A sliding catch holds down the lid of a centrifuge and tells a lock whether the lid is really latched. Origin: barb axis, on the surface where the catch slides; x along its travel, z up.

- Channel: 5.6 mm wide, 6 mm high. The deck covers it from x = 7.25 on.
- Barb on the lid: 6 mm stem, 10 mm head, its shoulder at z = -0.3.
- Lid open: a 10 mm ejector takes the barb's place. If that is pushed down, nothing is there.
- Lock bolt: 3 mm, at x = 35, rises to z = 2.7. It may rise only when the catch rests on the stem.
- Release: an 11.8 mm sleeve round the stem, its rim bevelled by 0.5 mm at 35 degrees from upright, comes down from z = 4.3 to 0.3 and must free the barb.
- Return spring: 5 mm across, seated at x = 39.5.
- Stops: the end walls of a sump 5.4 mm wide, at x = 9.5 and 16.5, below z = 0, allow 1.2 mm forward and 3 mm back.
- 60 N lifts the lid 185 mm from its hinge; the barb is at 149 mm.
- Occasional spills; 1,500 a year.

Every working face lies in one side view, so the catch is laser-cut from 5 mm acetal as one flat outline. Acetal slides well and doesn't mind water.

The nose rests on the stem, 3 mm from the axis, and so covers the barb by 2 mm. The lid's pull reaches it as 60 × 185 / 149 = 75 N. That acts 3.3 mm in front of the deck's edge and bends the 5 × 5.7 mm section to about 9 MPa.

The notch for the bolt is 4 mm wide and 3 mm high, centred at x = 35 when the nose is on the stem. An open lid holds the catch 2 mm back; with no stem it runs 1.2 mm too far. Either way its edge covers part of the 3 mm bolt.

Above a 0.8 mm upright face the nose slopes at 35 degrees from upright. The sleeve wedges it back 2.75 mm, clear of the barb. A 2.8 mm tab underneath meets the stops.

CAD program (OpenSCAD, mm):

```openscad
// Catch. Its nose rests on the stem, over the barb, and only there does its notch stand over the lock's bolt. Fitted with silicone grease.
// Drawn lying flat: y here is the brief's z, and the thickness runs from z = 0 to 5, with the barb's axis at 2.5.

$fn = 96;

STEM_D = 6;
LATCH_H = 6;
LATCH_PLAY = 0.3;
CATCH_L = 39.5;
CATCH_T = 5;
CATCH_LAND = 0.8;
RAMP = 35;  // the ramp's angle from upright
CATCH_TRAVEL = 3;
CATCH_PAST = 1.2;
SUMP_X = 13;
SUMP_L = 7;
BOLT_X = 35;
BOLT_D = 3;
BOLT_RISE = 3;
BOLT_PLAY = 1;

nose = STEM_D / 2;
top = LATCH_H - LATCH_PLAY;

module catch() {
    linear_extrude(CATCH_T)
        difference() {
            union() {
                polygon([
                    [nose, 0],
                    [CATCH_L, 0],
                    [CATCH_L, top],
                    [nose + (top - CATCH_LAND) * tan(RAMP), top],
                    [nose, CATCH_LAND]
                ]);
                // tab that ends the travel and sheds drips into the sump
                translate([SUMP_X + (CATCH_PAST - CATCH_TRAVEL) / 2, 0])
                    square([SUMP_L - CATCH_TRAVEL - CATCH_PAST, top], center = true);
            }
            translate([BOLT_X, 0])
                square([BOLT_D + BOLT_PLAY, 2 * BOLT_RISE], center = true);
        }
}

catch();
```
